A small servo motor drives its gear train through this pinion. Datum: the point on the motor shaft where its flat begins, z away from the motor, mm.

- Shaft: Ø1, round up to z 0, then with a flat 0.4 from the axis up to z 1.7.
- Mating wheel: 29 teeth, module 0.3, 20°, profile shift −0.6, 5.4 from the shaft, z 0.6 to 1.4.
- The ratio calls for 7 teeth.
- Torque of 3.4 mN m stalled; up to 25,000 rpm, in grease.
- Free height: the motor's nose ends at z −0.8, and another wheel passes over at z 2.9.
- 10,000 a year.

Seven teeth on a 1 mm shaft leave little metal. A shift of +0.6 avoids undercut, for which 0.59 is needed, and balances the wheel's −0.6, so the centres stay at 5.4. The root circle is then 1.71 and the wall over the round of the bore about 0.35.

A press fit would stretch that rim. The hole is a D with 0.02 of play, so the flat drives, and retaining compound only holds the pinion in place. A countersink at the motor end clears the shaft's round shoulder.

The tooth load is only 3.4 / 1.05 = 3.2 N, so 42CrMo4 at 32 HRC does without hardening after cutting. It is turned, broached and then hobbed on that bore. At 1.8 long, the teeth overlap the wheel at both ends.

The part in build123d (millimetres):

```python
"""Motor pinion. Its motor end is at z = 0 here, which is z -0.1 from the brief's datum."""

from math import acos, cos, pi, radians, sin, tan
from typing import NamedTuple
from build123d import *

EDGE = 0.1
MODULE = 0.3
PRESSURE_ANGLE, SHIFT = 20, 0.6  # no pinion is undercut
FAST_BACKLASH = 0.015


class Gear(NamedTuple):
    teeth: int
    shift: float
    backlash: float
    addendum: float = 1  # in modules, beyond the shift
    dedendum: float = 1.25

    @property
    def pitch_r(self):
        return MODULE * self.teeth / 2

    @property
    def tip_d(self):
        return 2 * (self.pitch_r + MODULE * (self.shift + self.addendum))

    @property
    def root_d(self):
        return 2 * (self.pitch_r + MODULE * (self.shift - self.dedendum))


MOTOR_PINION = Gear(7, SHIFT, FAST_BACKLASH, 0.8)
MOTOR_PINION_L = 1.8
CROWN = 0.1  # how far the teeth fall back at the end away from the motor
RUN = 0.01
GLUE_GAP = 0.02
MOTOR_SHAFT_D, MOTOR_FLAT_AT = 1, 0.4
MOTOR_PINION_MOUTH = MOTOR_SHAFT_D + 2 * EDGE
DOWN = (Align.CENTER, Align.CENTER, Align.MAX)


def polar(r, angle):
    return r * cos(angle), r * sin(angle)


def spotted(mouth_d):
    """The cone that a 90 degree spot drill leaves, from z = 0 down."""
    with BuildPart() as cone:
        Cone(0, mouth_d / 2, mouth_d / 2, align=DOWN)
    return cone.part


def from_below(x, z):
    return Plane((x, 0, z), z_dir=(0, 0, -1))


def flank(gear, top_d):
    """Radius and half angle of a tooth at its root, along its involute, and at top_d."""
    pressure = radians(PRESSURE_ANGLE)
    base_r = gear.pitch_r * cos(pressure)
    thickness = MODULE * (pi / 2 + 2 * gear.shift * tan(pressure)) - gear.backlash

    def half_angle(r):
        angle = acos(min(base_r / r, 1))
        return thickness / (2 * gear.pitch_r) + tan(pressure) - pressure - tan(angle) + angle

    start = max(base_r, gear.root_d / 2)
    return [(r, half_angle(r)) for r in (gear.root_d / 2, start, (start + top_d / 2) / 2, top_d / 2)]


def toothed(gear, top_d=None, phase=0):
    """A gear's outline, with a tooth phase pitches from +X."""
    root, start, middle, top = flank(gear, top_d or gear.tip_d)
    pitch = 2 * pi / gear.teeth
    with BuildSketch() as sketch:
        with BuildLine():
            for k in range(gear.teeth):
                at = (k + phase) * pitch
                for side in (-1, 1):
                    foot, *involute = [polar(r, at + side * half) for r, half in (root, start, middle, top)]
                    if start[0] > root[0]:
                        Line(foot, involute[0])
                    ThreePointArc(*involute)
                ThreePointArc(polar(top[0], at - top[1]), polar(top[0], at), polar(top[0], at + top[1]))
                ThreePointArc(polar(root[0], at + root[1]), polar(root[0], at + pitch / 2), polar(root[0], at + pitch - root[1]))
        make_face()
    return sketch.sketch


def crowning(gear, length):
    """What is turned off a pinion's teeth at z = length."""
    inner, outer = gear.root_d / 2 + RUN, gear.tip_d / 2 + RUN
    with BuildPart() as cut:
        with BuildSketch(Plane.XZ):
            Polygon((inner, length), (outer, length - CROWN), (outer, length), align=None)
        revolve(axis=Axis.Z)
    return cut.part


def d_section(d, flat_at):
    with BuildSketch() as sketch:
        Circle(d / 2)
        with Locations((flat_at, 0)):
            Rectangle(d, d, align=(Align.MIN, Align.CENTER), mode=Mode.SUBTRACT)
    return sketch.sketch


def motor_pinion_hole():
    """The shaft's flat drives it and retaining compound holds it, so its thin rim bears no press."""
    return d_section(MOTOR_SHAFT_D + GLUE_GAP, MOTOR_FLAT_AT + GLUE_GAP / 2)


with BuildPart() as part:
    with BuildSketch():
        add(toothed(MOTOR_PINION))
        add(motor_pinion_hole(), mode=Mode.SUBTRACT)
    extrude(amount=MOTOR_PINION_L)
    add(crowning(MOTOR_PINION, MOTOR_PINION_L), mode=Mode.SUBTRACT)
    with Locations(from_below(0, 0)):
        add(spotted(MOTOR_PINION_MOUTH), mode=Mode.SUBTRACT)

result = part.part
```
